This lid closes the gear case of a screw jack, holds the screw's upper bearing and carries both the jack's guide body and its upright motor. Measured from the screw's axis, the case is 124 by 84 mm with its middle 28.5 mm inboard, has M5 threads 22 mm outboard and 79 inboard, 35 to each side, and two 5 mm dowels that stand 6 mm out at 28.5 inboard, 35 to each side; the bearing is 17 x 30 x 7 and starts at the joint, and with the jack down the nut's 21 mm boss lands on its inner ring from above. On top, the guide body has a 48 mm spigot 2 mm long and M5 threads at ±21 by ±21 mm, the motor, 57 mm inboard, has a 32 mm pilot 4 mm long and four M5 threads on a 44 mm circle, and the body pulls up with 3.6 kN if the jack runs into its stop or tips with 77 N m when a cart brakes (60 lids a year).

Bearing, guide body and motor must share two parallel axes, so I cut all their seats in one plate. It is aluminium 6061-T6, milled from both sides, with the dowel holes, bearing seat and motor pilot in the same set-up.

Thickness follows from the stack on the screw's axis. The bearing seat is 7.3 mm deep from below and the body's register 2.3 mm from above. At 12 mm, a lip of 2.4 mm stays between them, with a 26 mm hole for the screw and the nut's boss, which it clears by 2.5 mm all round.

The eight screws for body and motor come from below, because both stand over their own threads. Their heads sink 5.5 mm, clear of the gears, with 6.5 mm of metal left under them. Tipping puts 77 / 0.042 = 1,830 N on two body screws, about 0.9 kN each, which M5 takes easily. The four lid screws go in from above, outside body and motor, so the case comes off on its own.

The part in CadQuery (millimetres):

```python
"""Jack lid."""

import math
import cadquery as cq

SIDES = (1, -1)
CHAMFER = 0.5
CLEAR = {3: 3.4, 4: 4.5, 5: 5.5, 6: 6.6, 8: 9}  # ISO 273 medium


def sin(angle):
    return math.sin(math.radians(angle))


def cos(angle):
    return math.cos(math.radians(angle))


def corners(x, y, centre=(0, 0)):
    return [(centre[0] + a * x, centre[1] + b * y) for a in SIDES for b in SIDES]


def circle_of(diameter, count, first=45):
    return [(diameter / 2 * cos(first + k * 360 / count), diameter / 2 * sin(first + k * 360 / count)) for k in range(count)]


END_PLAY = 0.3
MODULE = 1.5
GEAR_TEETH = 38
GEAR_CENTRES = MODULE * GEAR_TEETH
CASE_END = 33.5
CASE_W = 84
CASE_R = 6
CASE_MIDDLE = (-GEAR_CENTRES / 2, 0)
LID_SCREWS = corners(50.5, 35, CASE_MIDDLE)
DOWELS = [(CASE_MIDDLE[0], s * 35) for s in SIDES]
DOWEL = (5, 16)
DOWEL_SLIP_D = 5.03
DOWEL_DEPTH = 10
LID_T, NECK_BEARING, NECK_D, COUNTERBORE = 12, (17, 30, 7), 26, (9.5, 5.5)  # 6903-2RS
SPIGOT = (48, 2)
BODY_SCREWS = corners(21, 21)
LIFT_PILOT = (32, 4)
LIFT_SCREWS = circle_of(44, 4)
TOP = cq.Workplane("XY", origin=(0, 0, LID_T))
UNDERSIDE = cq.Workplane(cq.Plane(origin=(0, 0, 0), xDir=(1, 0, 0), normal=(0, 0, -1)))


def rim(part, diameter, z):
    """The round edges of that diameter at that height."""
    return part.edges("%CIRCLE").filter(lambda e: abs(2 * e.radius() - diameter) < 0.005 and abs(e.Center().z - z) < 0.005).vals()


GEAR_AXES = [(0, 0), (-GEAR_CENTRES, 0)]

LID_COUNTERBORES = BODY_SCREWS + [(x - GEAR_CENTRES, y) for x, y in LIFT_SCREWS]

lid = (
    cq.Workplane("XY")
    .pushPoints([CASE_MIDDLE])
    .rect(GEAR_CENTRES + 2 * CASE_END, CASE_W)
    .extrude(LID_T)
    .edges("|Z")
    .fillet(CASE_R)
    .copyWorkplane(UNDERSIDE)
    .pushPoints([GEAR_AXES[0]])
    .cboreHole(NECK_D, NECK_BEARING[1], NECK_BEARING[2] + END_PLAY)
    .copyWorkplane(TOP)
    .pushPoints([GEAR_AXES[0]])
    .hole(SPIGOT[0], SPIGOT[1] + END_PLAY)
    .pushPoints([GEAR_AXES[1]])
    .hole(LIFT_PILOT[0])
)
lid = lid.newObject(
    rim(lid, NECK_BEARING[1], 0) + rim(lid, SPIGOT[0], LID_T) + rim(lid, LIFT_PILOT[0], LID_T)
).chamfer(CHAMFER)
lid = (
    lid.copyWorkplane(UNDERSIDE)
    .pushPoints([(x, -y) for x, y in LID_COUNTERBORES])
    .cboreHole(CLEAR[5], COUNTERBORE[0], COUNTERBORE[1])
    .copyWorkplane(TOP)
    .pushPoints(LID_SCREWS)
    .hole(CLEAR[5])
    .copyWorkplane(UNDERSIDE)
    .pushPoints([(x, -y) for x, y in DOWELS])
    .hole(DOWEL_SLIP_D, DOWEL[1] - DOWEL_DEPTH + 1)
)

result = lid
```
